A height stop clamps on a 12.7 mm chromed rod and must come off it sideways. This is its fixed half; 6,000 a year. Measure from the rod's axis and the end face that meets a sliding receiver, 28 mm wide and 24 mm high above the axis. The jaw has a 6 mm wide tab on a 3 x 14 mm spring pin, 10 mm toward the jaw and 7 mm above the axis. An M5 screw with a 10 mm collar, 13.5 mm below the axis and 7.5 mm from the face, draws the jaw in with 2 kN against a spring 8.6 mm across. The jaw pushes the rod away from itself and upward at 30 degrees. A receiver tongue, 9.4 x 6.6 mm and 3 mm long, enters the face 6.3 mm toward the jaw and 17.3 mm up. Three ring grooves in the receiver's top, 0.6 mm deep, run on across this part: their radii are 7, 9.6 and 12.2 mm, and their centre is above the rod's axis, 5.5 mm beyond the face.

The jaw's push sets the seat: a 90 degree V centred on the 30 degree line, straight opposite. About the pin, the screw has a lever of 20.5 mm and the rod 11.1 mm, so the rod is pressed with 3.7 kN. A channel on the jaw's side, 13 mm wide at its narrow end, lets the rod out.

The screw bends the back beside the rod. There the section is about 15 x 7.4 mm, and 2 kN at 11.8 mm gives about 170 MPa. Zinc yields at 220, so the core pocket stops above this section.

Outside, the body follows the receiver's top and sides and is 15 mm long. The tongue's pocket has 0.3 mm of play each side, which keys the swivel within a degree. Die casting with slides forms the tab's slot, the collar's seat and the spring's pocket; only the pin's hole is drilled. The body is polished and chromed.

CAD program (FreeCAD, mm):

```python
"""Hinged lock body."""

import FreeCAD as App
import Part
from FreeCAD import Vector
from math import radians, tan

DRAFT = 1
CORE_DRAFT = 2
EDGE = 0.8
ARM_D = 12.7
ROD_BORE = 12.8
RELIEF = 0.3
SPRING_L = 7.5
SPRING_POCKET = 9.3
COLLAR_D = 10
HEAD_W = 28
HEAD_TOP = 24
RING_X, RING_RADII, RING_W = 5.5, (7, 9.6, 12.2), 1.2
LOCK_L = 15
LOCK_ROUND_Z = -8
LOCK_SEAM_Z = 3.3
LOCK_GAP = 1.25
TAB_W = 6
TAB_Y = -5.2
TAB_Z = 11.2
LOCK_PIN_Y = -10
LOCK_PIN_Z = 7
LOCK_PIN_D = 3
LOCK_SCREW_Z = -13.5
LOCK_HEAD_Y, SLOT_Y, SLOT_Z, EXIT_ANGLE = 9, TAB_Y + 0.5, TAB_Z + 0.5, 35
LOCK_CORE = [(-10.5, 8), (-7, 8), (-1.2, 11.5), (-1.2, 21), (-11.3, 21)]  # it ends above the body's back, which the screw bends
JAW_ANGLE = 30  # the jaw presses from here, which loads its hinge least
TONGUE_Y = -6.3
TONGUE_Z = 17.3
TONGUE_W = 9.4
TONGUE_H = 6.6
TONGUE_PLAY = 0.3
LOCK_FACE = App.Placement(
    Vector(0, 0, 0), App.Rotation(Vector(0, -1, 0), Vector(0, 0, 1), Vector(-1, 0, 0))
)  # x toward the jaw, y up
ACROSS = App.Rotation(Vector(0, 1, 0), Vector(0, 0, 1), Vector(1, 0, 0))  # x along y, y up
INTERSECTION = 2  # offset with sharp corners


def drafted(plane, outline, height, taper=DRAFT, rounding=0):
    """An outline raised from its plane with leaning sides and sharp or rounded corners."""
    inset = abs(height) * tan(radians(taper))
    if rounding:
        core = outline.makeOffset2D(-rounding, INTERSECTION)
        base = core.makeOffset2D(rounding)
        end = core.makeOffset2D(rounding - inset)
    else:
        base = outline
        end = outline.makeOffset2D(-inset, INTERSECTION)
    end.translate(Vector(0, 0, height))
    solid = Part.makeLoft([base.Wires[0], end.Wires[0]], True, True)
    solid.Placement = plane
    return solid


def located(x, y, angle=0):
    """A place at x, y, turned by angle."""
    return App.Placement(Vector(x, y, 0), App.Rotation(Vector(0, 0, 1), angle))


def turned_location(angle, x):
    """A place at x along an axis turned by angle."""
    return located(0, 0, angle).multiply(located(x, 0))


def rectangle(width, height, place):
    """A rectangle centred on its place."""
    x, y = width / 2, height / 2
    corners = [(-x, -y), (x, -y), (x, y), (-x, y), (-x, -y)]
    return Part.makePolygon([place.multVec(Vector(u, v, 0)) for u, v in corners])


def core_pin(d, mouth_y, tip_y, draft=DRAFT):
    """A tapered core along y on the screw's axis, d across at its tip."""
    x, z = -LOCK_L / 2, LOCK_SCREW_Z
    mouth_r = d / 2 + abs(tip_y - mouth_y) * tan(radians(draft))
    profile = Part.makePolygon([
        Vector(x, tip_y, z),
        Vector(x, tip_y, z - d / 2),
        Vector(x, mouth_y, z - mouth_r),
        Vector(x, mouth_y, z),
        Vector(x, tip_y, z),
    ])
    return Part.Face(profile).revolve(Vector(x, 0, z), Vector(0, 1, 0), 360)


def seat_outline(relief, *flanks):
    """The room for the rod: round and clear of it, but for a flat flank at each angle."""
    outline = Part.Face(Part.Wire(Part.makeCircle(ROD_BORE / 2 + relief)))
    for angle in flanks:
        flank = rectangle(ARM_D, ARM_D, turned_location(angle, ROD_BORE / 2 + ARM_D / 2))
        outline = outline.cut(Part.Face(flank))
    return outline.Faces[0].OuterWire


def rings():
    """The ring grooves that run across the tops of receiver and hinged lock."""
    top = (RING_W + 0.6) / 2
    foot = top - 1.2 / tan(radians(60))
    grooves = []
    for r in RING_RADII:
        profile = Part.makePolygon([
            Vector(r - foot, 0, HEAD_TOP - 0.6),
            Vector(r + foot, 0, HEAD_TOP - 0.6),
            Vector(r + top, 0, HEAD_TOP + 0.6),
            Vector(r - top, 0, HEAD_TOP + 0.6),
            Vector(r - foot, 0, HEAD_TOP - 0.6),
        ])
        groove = Part.Face(profile).revolve(Vector(0, 0, 0), Vector(0, 0, 1), 360)
        groove.translate(Vector(RING_X, 0, 0))
        grooves.append(groove)
    return grooves


def head_section(round_z):
    """Flat top, drafted sides and a round bottom about round_z."""
    r, top = HEAD_W / 2, HEAD_W / 2 - (HEAD_TOP - round_z) * tan(radians(DRAFT))
    right, left = Vector(r, round_z, 0), Vector(-r, round_z, 0)
    top_right, top_left = Vector(top, HEAD_TOP, 0), Vector(-top, HEAD_TOP, 0)
    return Part.Wire([
        Part.LineSegment(right, top_right).toShape(),
        Part.LineSegment(top_right, top_left).toShape(),
        Part.LineSegment(top_left, left).toShape(),
        Part.Arc(left, Vector(0, round_z - r, 0), right).toShape(),
    ])


def lock_blank():
    blank = drafted(LOCK_FACE, head_section(LOCK_ROUND_Z), LOCK_L)
    edges = [e for e in blank.Edges if abs(e.CenterOfMass.z - LOCK_ROUND_Z) > 1]
    return blank.makeFillet(EDGE, edges)


def cast_lock_body():
    body = lock_blank()

    # room for the jaw to swing, and the rod's way out
    swing = rectangle(
        HEAD_W, HEAD_W, located(LOCK_GAP + 0.2 - HEAD_W / 2, LOCK_SEAM_Z + 0.1 - HEAD_W / 2)
    )
    corner = rectangle(3.2, 3.2, located(-HEAD_W / 2, LOCK_SEAM_Z, 45))
    way_out = rectangle(ARM_D, ARM_D + 0.8, turned_location(EXIT_ANGLE, -ARM_D / 2))
    room = Part.Face(swing).multiFuse([Part.Face(corner), Part.Face(way_out)]).removeSplitter()
    body = body.cut(
        drafted(App.Placement(Vector(-LOCK_L, 0, 0), ACROSS), room.Faces[0].OuterWire, LOCK_L)
    )

    # a V-seat opposite the jaw
    seat = seat_outline(RELIEF, JAW_ANGLE - 45, JAW_ANGLE + 45)
    body = body.cut(drafted(App.Placement(Vector(0, 0, 0), ACROSS), seat, -LOCK_L, -0.6 * DRAFT))

    # slot for the jaw's tab
    slot_plane = App.Placement(
        Vector(-LOCK_L / 2, -HEAD_W / 2, SLOT_Z),
        App.Rotation(Vector(-1, 0, 0), Vector(0, 0, 1), Vector(0, 1, 0)),
    )
    slot = rectangle(TAB_W + 0.8, TAB_Z, located(0, -TAB_Z / 2))
    body = body.cut(drafted(slot_plane, slot, HEAD_W / 2 + SLOT_Y))
    for groove in rings():
        body = body.cut(groove)

    # cored; one pocket takes the receiver's tongue
    pockets = [
        rectangle(
            TONGUE_W + 2 * TONGUE_PLAY, TONGUE_H + 2 * TONGUE_PLAY, located(-TONGUE_Y, TONGUE_Z)
        ),
        Part.makePolygon([Vector(x, y, 0) for x, y in [*LOCK_CORE, LOCK_CORE[0]]]),
    ]
    for outline in pockets:
        body = body.cut(drafted(LOCK_FACE, outline, LOCK_L - 3, CORE_DRAFT, rounding=1.2))

    for pin in (
        core_pin(COLLAR_D + 0.6, HEAD_W / 2, LOCK_HEAD_Y),
        core_pin(5.4, HEAD_W / 2, 0),
        core_pin(SPRING_POCKET, -LOCK_GAP, SPRING_L - LOCK_GAP),
    ):
        body = body.cut(pin)
    return body


hinge_hole = Part.makeCylinder(
    LOCK_PIN_D / 2, 4 * LOCK_L, Vector(-2 * LOCK_L, LOCK_PIN_Y, LOCK_PIN_Z), Vector(1, 0, 0)
)

result = cast_lock_body().cut(hinge_hole)
Part.show(result)
```
